A packing arm's suction head hangs below its wrist on this piece, which has to reach down into a carton. It joins two flanges whose facing sides are 156 mm apart, each with a socket 40.2 mm in diameter and 3 deep. Round the lower socket a collar stands 2 mm above the flange's side, so that it is 5 deep from the collar's rim. The upper flange has clearance holes for six M5 screws on a 30 mm circle, and between two of them a hole for a 4 mm pin; the lower one is plain aluminium. An 8 mm air tube must pass down the middle. The head carries 10 kg and stops at 12 m/s², which bends the upper end with about 40 N m and the lower end much less. Make 60 a year, as light as is sensible.

Bending decides how each end is held. Welding would soften 6061-T6 at the top, just where the 40 N m act. So the top is screwed, and only the foot, with its shorter lever, is welded.

That asks for a thick wall. A tube of 40 x 10 mm leaves room for M5 threads in its end face, with 2.5 mm of metal on either side. They are cut 16 mm deep. Six screws on a 30 mm circle see about 2 x 40 / (6 x 0.015) = 890 N at most. A hole for the 4 mm pin keeps the head from turning.

The plain tube carries 40,000 / 5,890 = 7 MPa, so it is stiff as well as strong. Its 20 mm bore passes the air tube freely.

It is sawn from stock tube and faced to 162 mm, which fills both sockets. The threads are cut after welding.

The part in CadQuery (millimetres):

```python
"""Stem."""

import math
import cadquery as cq

PITCH = {3: 0.5, 4: 0.7, 5: 0.8, 6: 1, 8: 1.25, 10: 1.5, 12: 1.75, 16: 2, 20: 2.5}
LEAD_IN = 0.5
PRESS = 0.02


def polar(radius, count, start=0):
    return [(radius * math.cos(a), radius * math.sin(a)) for a in (math.radians(start + 360 * k / count) for k in range(count))]


STEM_D = 40
STEM_BORE = 20
STEM_GAP = 156
STEM_SOCKET = 3
STEM_TOP_SCREWS, STEM_TOP_DOWEL = polar(15, 6), (0, 15)  # the stem is screwed, not welded, where it is bent most


def tapped(body, m, depth, spots):
    """Blind threads, drilled three pitches deeper."""
    drill = m - PITCH[m] if m != 8 else 6.8
    return body.pushPoints(spots).hole(m, depth).pushPoints(spots).hole(drill, depth + 3 * PITCH[m])


def seats(body, d, depth, spots):
    """Fitting bores with a lead-in at the mouth."""
    return body.pushPoints(spots).cskHole(d, d + 2 * LEAD_IN, 90, depth)


top = STEM_GAP + 2 * STEM_SOCKET
stem = (
    cq.Workplane("XY")
    .circle(STEM_D / 2)
    .circle(STEM_BORE / 2)
    .extrude(top)
    .faces("<Z or >Z")
    .edges(cq.selectors.RadiusNthSelector(1))
    .chamfer(LEAD_IN)
)
stem = tapped(stem.faces(">Z").workplane(origin=(0, 0, top)), 5, 16, STEM_TOP_SCREWS)
stem = seats(stem.faces(">Z").workplane(origin=(0, 0, top)), 4 - PRESS, 8, [STEM_TOP_DOWEL])

result = stem
```
